- Covers the screw in the middle of a rover's wheel and keeps dirt out of its drive.
- Datum: the wheel's outer face.
- The hub has a round recess, 7 across and 2.6 deep. The screw's head, 4 across, stands in it up to 1 below the face.
- On two opposite sides of the recess are slots 3.4 wide, from radius 2.8 to 4.3. At 6 deep each opens outward behind a ledge, and it ends at 9 deep.
- Must stay on over rough ground, yet come off by fingernail, without tools, whenever a wheel is changed.
- May stand out 2 from the wheel at most, since it is the widest point of the rover.
- Needed: four a rover, 400 a year.

A snap fit suits a cap that staff remove by hand. It is one piece of printed PA12, a disc 9 mm across and 1.5 thick with a rounded edge.

Two legs, 3 wide and 1 thick, go down the slots. Their barbs stand out 0.5 mm and spring in 0.4 to pass. Over 6.4 mm of leg that strains the nylon by 3 x 1 x 0.4 / (2 x 6.4²) = 1.5%, which it stands many times. The cap is printed lying, so that the legs bend along the layers and not across them.

The legs' tips reach 1.7 mm beyond the barbs and swing in by 0.4 x (1 + 3 x 1.7 / (2 x 6.4)) = 0.56. The slots leave a leg that is straight on the inside only 0.4, so it would catch on the recess's floor by 0.16. Each leg's inner side therefore slopes from radius 3.2 at 4 deep to radius 3.6 at the tip. That leaves 0.2 free all along, and hardly changes the strain or the force, since a leg bends little near its end.

The barbs' backs slope at 45 degrees, so a pull cams them out. Each leg pushes with about 2 N, which makes roughly 7 N to lift the cap. A notch 3 wide and 0.6 high under the edge lets a fingernail in.

Between the legs a split ring, 6.6 mm outside and 2 deep, centres the cap in the recess and leaves room round the screw's head.

The part in FreeCAD (millimetres):

```python
"""Hub cap. Snaps over the wheel screw. The barbs' backs slope at 45 degrees, so that a fingernail in the notch lifts it off."""

import FreeCAD as App
import Part
from FreeCAD import Vector

SPOKE_DEPTH = 6
CAP_D, CAP_H, CAP_SPIGOT, CAP_DEPTH = 9, 1.5, 7, 2
PRONG, PRONG_W, PRONG_L, BARB = (3.2, 4.2), 3, SPOKE_DEPTH, 0.5  # the cap's two snap legs, by their radii; about 7 N pull it off
PRONG_SLOPE = (4, 0.4)  # from this depth the legs' inner sides draw back, by this much at the tips, which swing in further than the barbs
PRY_NOTCH = (3, 0.6)  # under the cap's edge

(inner, outer), ledge = PRONG, 0.1 - PRONG_L

cap = Part.makeCylinder(CAP_D / 2, CAP_H)
cap = cap.makeFillet(0.6, [e for e in cap.Edges if e.CenterOfMass.z > CAP_H - 0.01])
notch_x = CAP_SPIGOT / 2 - 0.2
cap = cap.cut(Part.makeBox(CAP_D - notch_x, PRY_NOTCH[0], PRY_NOTCH[1], Vector(notch_x, -PRY_NOTCH[0] / 2, 0)))

# the spigot, open round the screw's head
base = Vector(0, 0, -CAP_DEPTH)
spigot = Part.makeCylinder(CAP_SPIGOT / 2 - 0.2, CAP_DEPTH, base)
spigot = spigot.cut(Part.makeCylinder(CAP_SPIGOT / 2 - 1.2, CAP_DEPTH, base))
spigot = spigot.rotated(Vector(0, 0, 0), Vector(0, 0, 1), 90)  # the seams fall in the opening
spigot = spigot.cut(Part.makeBox(PRONG_W + 1, CAP_D, CAP_DEPTH, Vector(-(PRONG_W + 1) / 2, -CAP_D / 2, -CAP_DEPTH)))

# the legs
profile = [
    (inner, 0),
    (inner, -PRONG_SLOPE[0]),
    (inner + PRONG_SLOPE[1], ledge - 2.2),
    (outer - 0.1, ledge - 2.2),
    (outer + BARB, ledge - BARB - 0.3),
    (outer + BARB, ledge - BARB),
    (outer, ledge),
    (outer, 0),
]
points = [Vector(-PRONG_W / 2, y, z) for y, z in profile]
leg = Part.Face(Part.makePolygon(points + points[:1])).extrude(Vector(PRONG_W, 0, 0))
other_leg = leg.mirror(Vector(0, 0, 0), Vector(0, 1, 0))

result = cap.multiFuse([spigot, leg, other_leg]).removeSplitter()
Part.show(result)
```
